- The large blind panel in the face of a cabless van, where a windscreen would be. It keeps weather out and carries no vehicle load.
- Datum: road and centre plane. All seams are 3 wide.
- Lower seam: height 1,215 at ±384 from the middle, rising to 1,296 at ±762.
- Side seams: ±768, up to 1,814.
- Upper seam: 1,824 at ±764, rising to 1,852 at ±527, then level.
- Camera slot in the upper edge: ±284 at 1,852, ±249 at 1,770, sagging to 1,754 in the middle.
- The face leans back 15° and wraps round both corners.
- Supports: sheet tabs near heights 1,234 and 1,850.
- Sun, rain, washing, a hand's push.
- 20 a year.

At 20 a year, a panel 1.5 m wide can't repay an injection mould, and laminating it by hand costs hours on every van. I vacuum-form it from ASA, which stands sunlight, and paint it white.

Forming needs one direction in which the panel leaves its plug. I tip that 17° upward from straight ahead, close to the face's own lean. The side seams at ±768 come before the corners turn into the flanks, so the edges keep their draft.

The sheet is 4 mm. Between the two rows of tabs some 550 mm stands free, and only the curve across the van and a soft crease up each side stiffen it; up its middle the sheet is straight from about 1,380 to the camera slot. A laminate would feel firmer under a hand; I accept the difference and will check it with a push test.

The edge is trimmed 1.5 inside each seam line. The camera slot is a notch in the upper edge, cut in the same pass, so the panel has no closed window. The slot's two lower corners, where the cutter turns inside, are rounded; the outward corners stay sharp.

The model, in FreeCAD:

```python
"""Nose panel.

The constants and the body's surface are in the van's frame: the origin lies on the road under the front axle, +x is the van's left and the nose points to -y.
The finished sheet lies in its own frame: the origin is the mean of its seam points, x is the van's left and z the way it leaves its plug.
"""

import math
import FreeCAD as App
import Part
from FreeCAD import Vector

X, Y, Z = Vector(1, 0, 0), Vector(0, 1, 0), Vector(0, 0, 1)
ROOF_Z, HALF_WIDTH = 2130, 905
SKIN, SEAM = 4, 3
WAIST_Z, LEAN = 1010, 4.5  # the flank is upright below the waist and leans in above it
NOSE_ROWS = [(150, -935), (700, -935), (1030, -922), (1200, -862), (1320, -805), (1860, -660), (2200, -570)]  # z, y of the centre line
CREASE_ROWS = [(150, 400), (900, 350), (1200, 380), (1850, 545), (2200, 620)]  # z, x of the crease
CREASE_SLOPES = [(150, 0.16), (900, 0.16), (1200, 0.24), (1850, 0.34), (2200, 0.34)]  # z, how steeply the cheek falls back from it
CORNER_ROWS = [(150, 340), (1050, 330), (1350, 240), (1850, 190), (2200, 180)]  # z, width of the round corner
NOSE_R, CORNER_LONG = 3500, 1.3
SHOULDER_WIDE, BROW_LONG, SHOULDER_HIGH = 200, 440, 230
SLOT_TOP, SLOT_FOOT, SLOT_MID_Z = (284, 1852), (249, 1770), 1754
HATCH_TOP = (384, 1215)


def cos(degrees):
    return math.cos(math.radians(degrees))


def tan(degrees):
    return math.tan(math.radians(degrees))


def flip(point, side=-1):
    """A point or direction of the left side, taken to the side named."""
    x, y, z = point
    return Vector(side * x, y, z)


def knee(t, half):
    """0 before the knee and t after it, rounded over half to each side."""
    return 0 if t <= -half else t if t >= half else (t + half) ** 2 / (4 * half)


def ramp(t, wide, half):
    """A bevel that rises from 0 to 1 over wide, with both its edges rounded."""
    return (knee(t, half) - knee(t - wide, half)) / wide


def through(rows, t, half=60):
    """Straight lines through rows, with rounded knees."""
    value, slope = rows[0][1], 0
    for k, ((t0, v0), (t1, v1)) in enumerate(zip(rows, rows[1:])):
        rate = (v1 - v0) / (t1 - t0)
        value, slope = value + (rate - slope) * (knee(t - t0, half) if k else t - t0), rate
    return value


def blend(a, b, ra, rb):
    """Distance outside two faces that an elliptic fillet joins."""
    u, v = 1 + a / ra, 1 + b / rb
    if u <= 0 or v <= 0:
        return a if u > v else b
    q = math.hypot(u, v)
    return (q - 1) * q / math.hypot(u / ra, v / rb)


def outside(x, y, z):
    """About how far a point lies outside the body."""
    x, rise = abs(x), knee(z - WAIST_Z, 20)
    nose = through(NOSE_ROWS, z) + x * x / (2 * NOSE_R) + through(CREASE_SLOPES, z) * knee(x - through(CREASE_ROWS, z), 22) - y
    flank = x - HALF_WIDTH + rise * tan(LEAN)
    corner = through(CORNER_ROWS, z)
    walls = blend(nose, flank, CORNER_LONG * corner, corner)
    if z > ROOF_Z - SHOULDER_HIGH:  # the brow reaches in further than the corner's radius
        walls += (flank + knee(nose - flank, 120) - walls) * ramp(-walls - 70, 70, 35)
    return blend(walls, z - ROOF_Z, SHOULDER_WIDE + (BROW_LONG - SHOULDER_WIDE) * ramp(-y - 100, 450, 150), SHOULDER_HIGH)


def reach(start, way, t=0.0):
    """How far along a ray the body's surface lies."""
    (x, y, z), (i, j, k) = start, way
    rate, gap = 1, outside(x + t * i, y + t * j, z + t * k)
    for _ in range(60):
        if abs(gap) < 1e-5:
            break
        step = max(-80, min(80, -gap / rate))
        t, last = t + step, gap
        gap = outside(x + t * i, y + t * j, z + t * k)
        rate = max((gap - last) / step, 0.1)
    return t


def spot(start, way):
    return Vector(*start) + way * reach(start, way)


def front(x, z):
    return spot((x, -450, z), Vector(0, -1, 0))


def normal(point):
    return Vector(*(outside(*(point + d * 0.1)) - outside(*(point - d * 0.1)) for d in (X, Y, Z))).normalize()


def seam(a, b):
    """Points of the line on the body from a to b."""
    way, count = normal(a) + normal(b), max(3, round((b - a).Length / 45))
    way = Vector(*(0 if abs(d) < 0.01 and abs(w) < max(map(abs, way)) else w for w, d in zip(way, b - a))).normalize()
    return [spot(a + (b - a) * (k / count), way) for k in range(count + 1)]


def both(half):
    """The whole loop of a symmetric panel from its left half."""
    return half + [[flip(p) for p in item[::-1]] if isinstance(item, list) else flip(item) for item in half[::-1]]


def grown(ring, by):
    """A polygon with each side moved outward."""
    out = []
    by *= -1 if sum(a.cross(b).z for a, b in zip(ring, ring[1:] + ring[:1])) > 0 else 1
    for a, p, b in zip(ring[-1:] + ring, ring, ring[1:] + ring[:1]):
        u, v = Z.cross(p - a).normalize(), Z.cross(b - p).normalize()
        out.append(p + (u + v) * (by / (1 + u.dot(v))))
    return out


def runs(loop):
    """A loop of corners and curves, as rows of points from corner to corner."""
    items, out = [item if isinstance(item, list) else [item] for item in loop], []
    for item, after in zip(items, items[1:] + items[:1]):
        out += [item] * (len(item) > 1) + [seam(item[-1], after[0])]
    return out


def to_local(plane, point):
    origin, x_dir, y_dir, z_dir = plane
    d = point - origin
    return Vector(d.dot(x_dir), d.dot(y_dir), d.dot(z_dir))


def spline(points, **options):
    curve = Part.BSplineCurve()
    curve.interpolate(Points=points, **options)
    return curve.toShape()


def trim_line(plane, loop, inset=SEAM / 2, corner=9):
    """A loop on the body as seen along the plane's normal, drawn in by inset; corners that a cutter turns in are round."""
    rows = []
    for run in runs(loop):
        seen = [to_local(plane, p - normal(p) * SKIN) for p in run]
        rows.append([Vector(p.x, p.y, 0) for p in seen])
    if sum(a.cross(b).z for row in rows for a, b in zip(row, row[1:])) < 0:
        rows = [row[::-1] for row in rows[::-1]]
    moved = grown([p for row in rows for p in row[:-1]], -inset)
    edges, k = [], 0
    for row in rows:
        edges.append(spline((moved + moved[:1])[k:k + len(row)]))
        k += len(row) - 1
    backs = []
    for a, b in zip(edges[-1:] + edges, edges):
        u, v = a.tangentAt(a.LastParameter), b.tangentAt(b.FirstParameter)
        turn = -math.degrees(math.atan2(u.cross(v).z, u.dot(v)))
        backs.append(min(max(corner * tan(turn / 2) / cos(turn / 2), 5), 0.47 * a.Length, 0.47 * b.Length) if turn > 8 else 0)
    trimmed = []
    for e, b0, b1 in zip(edges, backs, backs[1:] + backs[:1]):
        if b0 or b1:
            first = e.getParameterByLength(b0) if b0 else e.FirstParameter
            last = e.getParameterByLength(e.Length - b1) if b1 else e.LastParameter
            e = e.Curve.toShape(first, last)
        trimmed.append(e)
    outline = []
    for a, b, d in zip(trimmed[-1:] + trimmed, trimmed, backs):
        if d:
            start, end = a.valueAt(a.LastParameter), b.valueAt(b.FirstParameter)
            bend = Part.BezierCurve()
            bend.setPoles([start, start + a.tangentAt(a.LastParameter) * (0.62 * d), end - b.tangentAt(b.FirstParameter) * (0.62 * d), end])
            outline.append(bend.toShape())
        outline.append(b)
    return Part.Face(Part.Wire(outline))


def pull_plane(loop, pull):
    """A panel's own frame: its middle, with Z the way it leaves its tool."""
    points, z_dir = [p for run in runs(loop) for p in run], Vector(*pull).normalize()
    middle = sum(points, Vector()) * (1 / len(points))
    x_dir = Z.cross(z_dir).normalize()
    return Vector(*(round(v) for v in middle)), x_dir, z_dir.cross(x_dir), z_dir


def surfaces(plane, loop, step, depths, margin=30, eye=800):
    """The body's surface round a loop, at each depth under the outside: lofts through sections that lie step apart."""
    origin, x_dir, y_dir, z_dir = plane
    seen = [(p.x * eye / (p.z + eye), p.y * eye / (p.z + eye)) for run in runs(loop) for p in (to_local(plane, q) for q in run)]
    spans = [(min(values) - margin, max(values) + margin) for values in zip(*seen)]
    us, vs = ([step * k for k in range(math.floor(a / step) - 1, math.ceil(b / step) + 2)] for a, b in spans)
    start, axes, grid, t = tuple(origin - z_dir * eye), list(zip(x_dir, y_dir, z_dir)), [], eye
    for v in vs:
        grid.append([])
        for u in us:
            far = math.hypot(u, v, eye)
            t = reach(start, [(u * i + v * j + eye * k) / far for i, j, k in axes], t)
            grid[-1].append(Vector(u * t / far, v * t / far, eye * t / far - eye))
    rows = [[(p, (right - left).cross(up - down).normalize()) for left, p, right, down, up in zip(row, row[1:], row[2:], below[1:], above[1:])] for below, row, above in zip(grid, grid[1:], grid[2:])]
    faces = []
    for depth in depths:
        sections = [Part.Wire([spline([p - n * depth for p, n in row], Parameters=[float(k) for k in range(len(row))])]) for row in rows]
        faces.append(Part.makeLoft(sections, False, False, False, 8).Faces[0])
    return faces


def panel(loop, pull, step):
    """A formed sheet, trimmed along its pull."""
    plane = pull_plane(loop, pull)
    outer, inner = surfaces(plane, loop, step, (0, SKIN))
    outline = trim_line(plane, loop)
    outline.translate(Vector(0, 0, -600))
    block = outline.extrude(Vector(0, 0, 1200))
    pieces, _ = block.generalFuse([outer, inner])
    return min(pieces.Solids, key=lambda s: abs(s.Volume))  # the sheet is far thinner than what lies before and behind it


hatch_top = front(*HATCH_TOP)
screen_foot = [hatch_top, front(480, 1220), front(570, 1232), front(670, 1254), front(725, 1274), front(762, 1296)]
screen_top = [front(740, 1829), front(695, 1836), front(620, 1845), front(527, SLOT_TOP[1])]
slot = [front(*SLOT_TOP), [front(x, SLOT_MID_Z + (SLOT_FOOT[1] - SLOT_MID_Z) * (x / SLOT_FOOT[0]) ** 2) for x in (SLOT_FOOT[0] * k / 3 for k in range(3, -4, -1))], flip(front(*SLOT_TOP))]
screen = both([screen_top[::-1] + [front(764, 1824)], front(768, 1814), screen_foot[::-1]]) + [slot[2], slot[1][::-1], slot[0]]

result = panel(screen, (0, -1, 0.31), 20)
Part.show(result)
```
